A glass splash screen on a pouring carriage has a welded frame, and this is its horizontal member, used at top and bottom. It joins two upright tubes, 30 mm square with 2 mm walls, whose centre lines are 600 mm apart. The pane is 562 mm wide and needs 4 mm of air at each side. The frame is held by M6 screws that pass through this member from front to back, 75 mm either side of its middle, each inside a 12 mm steel bush that is welded in. It carries half of a 2.7 kg pane and has to stand knocks. Molten splashes must not find an open tube end. Eighty a year.

The load is light, so the member follows its neighbours: 30 by 30 by 2 tube in S235. With equal sections, a 45 degree cut at each end brings the walls together edge to edge. The joint closes both tubes without caps, and there is no open end for metal or dust.

The cuts leave 630 mm along the outer edge and 570 along the inner one. That is the pane's 562 mm plus 4 mm at each side.

An M6 screw tightened across a hollow 2 mm wall would crush it. The bushes take that pull, so the rail only needs a 12.2 mm hole through both walls at each place, with 0.2 mm of play for welding. Top and bottom rails are the same piece, turned over. Saw and drill are all it takes, which suits 80 a year.

The model, in FreeCAD:

```python
"""Screen rail."""

import math
import FreeCAD as App
import Part
from FreeCAD import Vector

SEAM = 0.2  # play of a piece in the hole that it is welded into
SCREEN_W = 630
SCREEN_H = 445
SCREEN_TUBE = (30, 30, 2)
SEAT_SCREW = 75
RAIL_BUSH_D = 12


def rounded_bar(height, width, radius, x, length):
    """A solid bar along X from x, high along Y, its long edges rounded."""
    bar = Part.makeBox(length, height, width, Vector(x, -height / 2, -width / 2))
    long_edges = [e for e in bar.Edges if abs(e.Vertexes[0].X - e.Vertexes[1].X) > 1e-6]
    return bar.makeFillet(radius, long_edges)


def box_section(height, width, wall, x, length):
    """A hollow section along X from x, high along Y; corners to EN 10219."""
    outer = rounded_bar(height, width, 2 * wall, x, length)
    inner = rounded_bar(height - 2 * wall, width - 2 * wall, wall, x, length)
    return outer.cut(inner)


def on_top(points, z):
    return [Vector(x, y, z) for x, y in points]


def holes(shape, d, depth, spots):
    tools = [Part.makeCylinder(d / 2, depth + 2, spot - Vector(0, 0, depth)) for spot in spots]
    return shape.cut(tools)


def mitred_tube(section, start, end, first=0, last=0):
    """A hollow section along X, its ends sawn at angles about Z."""
    height, width, wall = section
    tube = box_section(height, width, wall, start - height, end - start + 2 * height)
    first_run = height * math.tan(math.radians(first))
    last_run = height * math.tan(math.radians(last))
    outline = Part.makePolygon([
        Vector(start - first_run, -height, -width),
        Vector(end - last_run, -height, -width),
        Vector(end + last_run, height, -width),
        Vector(start + first_run, height, -width),
        Vector(start - first_run, -height, -width),
    ])
    return tube.common(Part.Face(outline).extrude(Vector(0, 0, 2 * width)))


SCREEN_HALF = ((SCREEN_W - SCREEN_TUBE[0]) / 2, (SCREEN_H - SCREEN_TUBE[0]) / 2)  # to the frame's centre lines

rail = mitred_tube(SCREEN_TUBE, -SCREEN_HALF[0], SCREEN_HALF[0], 45, -45)
rail = holes(rail, RAIL_BUSH_D + SEAM, SCREEN_TUBE[1], on_top([(x * SEAT_SCREW, 0) for x in (-1, 1)], SCREEN_TUBE[1] / 2))

result = rail
Part.show(result)
```
